Pupils want to add a flag or a lamp at the back of their kit car, and this piece gives them the holes for it. There is one on each side, 40,000 a year in all. Datum: the rear cross axle, 4.8 mm over ribs 1.8 mm thick. The piece sits on the last 8 mm of that axle, outside a frame beam, and only the axle's cross shape keeps it from turning. It should rise rearward past the battery holder and stay within 50 mm behind the axle and 55 mm above it. Provide at least six round holes of the building set (4.9 mm, counterbored 6.2 by 0.8 mm, every 8 mm), and a cross hole at the top so that an axle can join both sides. Set beams are 7.4 mm high and 7.8 mm thick. Additions weigh up to 20 g. Indoors.

I start with a set beam, 7.4 by 7.8 mm, that stands up from the axle for 16 mm and then leans back. The lean follows a 3-4-5 triangle. Five hole steps along it go 32 mm back and 24 mm up, so that hole lands on the 8 mm grid again and pupils can brace it with straight beams. The top hole lies 38.4 mm behind the axle and 44.8 mm above it, and the beam's round end beyond it stays inside the room given.

There are seven round holes between the two cross holes. With 20 g at the top, the twist on the axle is 0.2 N × 38 mm, about 8 N mm, so one cross hole is enough.

It is moulded in ABS, cored from both faces between the holes to a 1.4 mm web, and parted in the middle of its thickness.

CAD program (build123d, mm):

```python
"""Tail beam."""

import math
from build123d import *

STUD = 8
BEAM_W = 7.4
BEAM_T = 7.8
PIN_HOLE = 4.9
COUNTERBORE = 6.2
COUNTERBORE_DEEP = 0.8
COUNTERBORE_DRAFT = 3
POCKET_W = 4.8  # cored pockets between the holes
POCKET_RING = 7
WEB = 1.4
AXLE_D = 4.8
AXLE_RIB = 1.8
SLIP = 0.1  # a cross hole is this much larger than its axle
GRIP = (0.04, 1.5)  # two ribs in it: closer than the axle is wide by, and long; from moulds true to 0.01 they take 10 to 18 N to push
GRIP_RAMP = 0.6  # at each end of a rib
FLARE = (0.2, 1.1)  # mouth of a cross hole: wider on each side by, long
DRAFT = 0.7
TAIL_ANGLE = math.degrees(math.atan2(3, 4))


def cross(more=0.0):
    """Section of the 4.8 mm cross axle."""
    with BuildSketch() as section:
        Rectangle(2 * AXLE_D, AXLE_RIB + more)
        Rectangle(AXLE_RIB + more, 2 * AXLE_D)
        fillet(section.vertices().sort_by_distance((0, 0, 0))[:4], 0.3)
        Circle((AXLE_D + more) / 2, mode=Mode.INTERSECT)
    return section.sketch


def band(path, width):
    """A strip with round ends along a path."""
    with BuildSketch() as strip:
        for a, b in zip(path, path[1:]):
            SlotCenterPoint((Vector(a) + Vector(b)) / 2, b, width)
    return strip.sketch


def pockets(path, holes, slot=None):
    """The waisted pockets that core a beam out between its holes."""
    with BuildSketch() as cores:
        add(band(path, POCKET_W))
        with Locations(*holes):
            Circle(POCKET_RING / 2, mode=Mode.SUBTRACT)
        if slot:
            add(band(slot, POCKET_RING), mode=Mode.SUBTRACT)
    return cores.sketch


def cross_hole(length, mouths=(1, -1), grip=GRIP):
    """The room of a cross hole along z, flared at its mouths. The axle slides in it; in a through hole two ribs grip its tips and spring the eye oval."""
    flare = min(FLARE[1], length / 7)
    land = {side: length / 2 - flare * (side in mouths) for side in (1, -1)}
    crest, foot, reach = (AXLE_D - grip[0]) / 2, (AXLE_D + SLIP) / 2 + 0.05, grip[1] / 2
    with BuildPart() as room:
        with BuildSketch(Plane.XY.offset(-land[-1])):
            add(cross(SLIP))
        extrude(amount=land[1] + land[-1])
        for side in mouths:
            for z, more in ((land[side], SLIP), (length / 2, SLIP + 2 * FLARE[0])):
                with BuildSketch(Plane.XY.offset(side * z)):
                    add(cross(more))
            loft()
        if len(mouths) == 2:
            for turn in (-45, 135):
                with BuildSketch(Plane.XZ.rotated((0, 0, turn))):
                    Polygon((crest, reach), (crest, -reach), (foot, -reach - GRIP_RAMP), (foot, reach + GRIP_RAMP), align=None)
                revolve(axis=Axis.Z, revolution_arc=90, mode=Mode.SUBTRACT)
    return room.part


def beam(path, rounds, crosses=(), slot=None, thickness=BEAM_T):
    """A perforated beam, parted in the middle of its thickness. A cross hole is a place and a turn."""
    with BuildPart() as part:
        extrude(band(path, BEAM_W), amount=thickness / 2, both=True, taper=DRAFT)
        with BuildSketch():
            with Locations(*rounds):
                Circle(PIN_HOLE / 2)
            if slot:
                add(band(slot, PIN_HOLE))
        extrude(amount=thickness / 2, both=True, taper=-DRAFT, mode=Mode.SUBTRACT)
        for side in (1, -1):
            face = Plane.XY.offset(side * thickness / 2)
            with BuildSketch(face):
                with Locations(*rounds):
                    Circle(COUNTERBORE / 2)
                if slot:
                    add(band(slot, COUNTERBORE))
            extrude(amount=-side * COUNTERBORE_DEEP, taper=COUNTERBORE_DRAFT, mode=Mode.SUBTRACT)
            with BuildSketch(face):
                add(pockets(path, [*rounds, *[place for place, _ in crosses]], slot))
            extrude(amount=-side * (thickness - WEB) / 2, taper=DRAFT, mode=Mode.SUBTRACT)
        for place, turn in crosses:
            with Locations(Location(place, turn)):
                add(cross_hole(thickness), mode=Mode.SUBTRACT)
    return part.part


rise = Vector(STUD, 0).rotate(Axis.Z, TAIL_ANGLE)
holes = [(0, 0), (0, STUD), *[(k * rise.X, 2 * STUD + k * rise.Y) for k in range(7)]]

result = beam([holes[0], holes[2], holes[-1]], holes[1:-1], [(holes[0], 0), (holes[-1], TAIL_ANGLE)])
```
